When the dust bin of a robot vacuum is dropped into place, its filter has to seal against the grille of the fan duct. The filter's frame is 126 x 38 mm outside and 116 x 28 mm inside, with a 1 mm bevel round its outer edge. The grille is flat, 132 x 43 mm, and its openings together also span 116 x 28 mm, on the same centre. With the bin in, 1.9 mm remains between the two faces. The bin comes down almost parallel to the grille, leaning by only 0.6 degrees, so the frame slides across the seal each time. The seal stays on the grille. Filtered air at a few kPa of suction passes through. One per robot, 300,000 a year.

The gap of 1.9 mm varies with two large mouldings, so the seal has to be soft and thick. Foam of 3 mm is squeezed by 1.1 mm, over a third. It still touches if the gap grows by half a millimetre, and pushes the bin only lightly.

The outline follows the filter's frame, 126 x 38 mm, and the opening is 116 x 28 mm, the same as the grille's. The band is 5 mm wide all round, of which the frame's flat face covers 4 mm, or 3 mm along the long bars once their inner edges are bevelled too, and no foam stands in the air stream.

Because the filter slides in sideways, the foam is glued to the grille over its whole face. The bevel on the frame's outer edge then presses it down instead of peeling it off. The outer bevel alone isn't enough, though, because the foam's upper band springs up inside the frame. The frame's inner edges are still square and can peel it there: the top bar strikes it about 1 mm deep on the way in, the bottom bar 0.8 mm deep on the way out. So the filter's designer is asked for a 1 mm bevel on the inner edges of the frame's two long bars too, which leaves 3 mm of flat face on the foam there. The gasket keeps its shape, but relies on that bevel, so it isn't to be made before the frame has it.

It is a flat shape of one thickness, so a steel-rule die cuts it from the roll. Rounded corners keep the foam from tearing there.

The model, in FreeCAD:

```python
"""Filter gasket."""

import FreeCAD as App
import Part
from FreeCAD import Vector

FILTER = (120, 32, 10)
FILTER_FLANGE = 3
GASKET_T = 3


def centred(width, height, corner):
    """Plate of the gasket's thickness, centred on the origin, with rounded corners."""
    plate = Part.makeBox(width, height, GASKET_T, Vector(-width / 2, -height / 2, 0))
    uprights = [e for e in plate.Edges if e.BoundBox.ZLength > GASKET_T / 2]
    return plate.makeFillet(corner, uprights)


gasket = centred(FILTER[0] + 2 * FILTER_FLANGE, FILTER[1] + 2 * FILTER_FLANGE, corner=3)
gasket = gasket.cut(centred(FILTER[0] - 4, FILTER[1] - 4, corner=2))

result = gasket
Part.show(result)
```
